- One of two arms of a pair of spring dividers, lying in one plane, mirrored about the middle line. 100,000 a year, both hands together.
- Datum: pivot axis; "out" is away from the middle line.
- Pivot: rocks on a 7.9 mm waist between flanges of 15.5 mm diameter, 2.55 mm apart.
- Point: 200 mm below the axis. The two points touch when shut; each arm then swings 26 degrees out.
- Spring: a 1 mm strip presses inward with 31 to 95 N, 13.5 mm out and 4.3 mm up, and rocks there. Its 2.6 mm slot straddles the arm.
- Swivelling post: 4.7 mm journal, 2.6 mm long, 7.5 mm out and 37.5 mm down.
- Loads at the point: 20 N lengthwise, 20 N across the plane.
- Must scratch mild steel and take resharpening.

The sideways 20 N settles the material. At the post hole it gives 20 x 162.5 / (7.2 x 2.5² / 6) = 433 MPa, which would bend annealed steel, and the point must be hard as well. So the leg is C45, blanked from strip, hardened through, and ground to 2.5 mm to run in the 2.55 mm groove.

It is 12 mm wide and tapers below 124 mm. Both faces are alike, so one die makes both hands: the second arm is the first turned over.

Above the pivot the inner edge slants away. A square top 19 mm high would cross the middle line by 7 mm at full swing and hit the other leg. A round notch of 1.25 mm radius lets the spring's end rock. The post hole is 4.8 mm, 0.1 mm over the journal.

The blank is 1.5 mm too long, so the tip is hardened blunt; bevels on both faces then bring the point onto the inner edge.

CAD program (CadQuery, mm):

```python
"""Leg."""

import math

import cadquery as cq

LEG_L, LEG_W, LEG_T = 200, 12, 2.5  # hardened through, tempered flat between plates, then ground on both faces
INNER = 1.5  # pivot to inner edge
OUTER = INNER + LEG_W
KNEE, TIP_W = 124, 2.6  # the taper runs from the knee to this width at the blank's end
POINT_STOCK = 1.5  # ground off the blank's end
FACE_BEVEL, EDGE_BEVEL, POINT_ANGLE = 11, 30, 36
BEVELS = ((0, FACE_BEVEL), (90 - POINT_ANGLE, EDGE_BEVEL))  # heading and slope of the point's facets, on both faces
HORN_L, HORN_ARC = 19, 45
CORNER_R, LIP_R = 1.2, 0.5
SEAT_D = 8
NOTCH, NOTCH_R = (OUTER, 4.3), 1.25  # the bow's end rocks in it
POST_DOWN = 37.5
POST_AT = (INNER + LEG_W / 2, -POST_DOWN)
POST_HOLE = 4.8


def point_wedge(heading, bevel):
    """The space between a pair of facets that meet in an edge at the point."""
    h = math.radians(heading)
    reach = 2 * LEG_L
    rise = reach * math.tan(math.radians(bevel))
    across = cq.Plane(
        origin=(INNER, -LEG_L, 0),
        xDir=(-math.sin(h), math.cos(h), 0),
        normal=(math.cos(h), math.sin(h), 0),
    )
    return (
        cq.Workplane(across)
        .polyline([(0, 0), (reach, -rise), (reach, rise)])
        .close()
        .extrude(reach, both=True)
    )


end = -LEG_L - POINT_STOCK
leg = (
    cq.Workplane("XY")
    .moveTo(INNER, 0)
    .radiusArc((OUTER, HORN_L), HORN_ARC)
    .lineTo(OUTER, -KNEE)
    .lineTo(INNER + TIP_W, end)
    .lineTo(INNER, end)
    .close()
    .extrude(LEG_T / 2, both=True)
    .edges("|Z")
    .edges(">Y")
    .fillet(CORNER_R)
)

seat = cq.Workplane("XY").circle(SEAT_D / 2).extrude(LEG_T, both=True)
notch = cq.Workplane("XY").moveTo(*NOTCH).circle(NOTCH_R).extrude(LEG_T, both=True)
leg = (
    leg.cut(seat)
    .cut(notch)
    .edges("|Z")
    .filter(lambda e: SEAT_D / 4 < abs(e.Center().y) < SEAT_D)
    .fillet(LIP_R)
)

post = cq.Workplane("XY").moveTo(*POST_AT).circle(POST_HOLE / 2).extrude(LEG_T, both=True)
leg = leg.cut(post)

for heading, bevel in BEVELS:
    leg = leg.intersect(point_wedge(heading, bevel))

result = leg
```
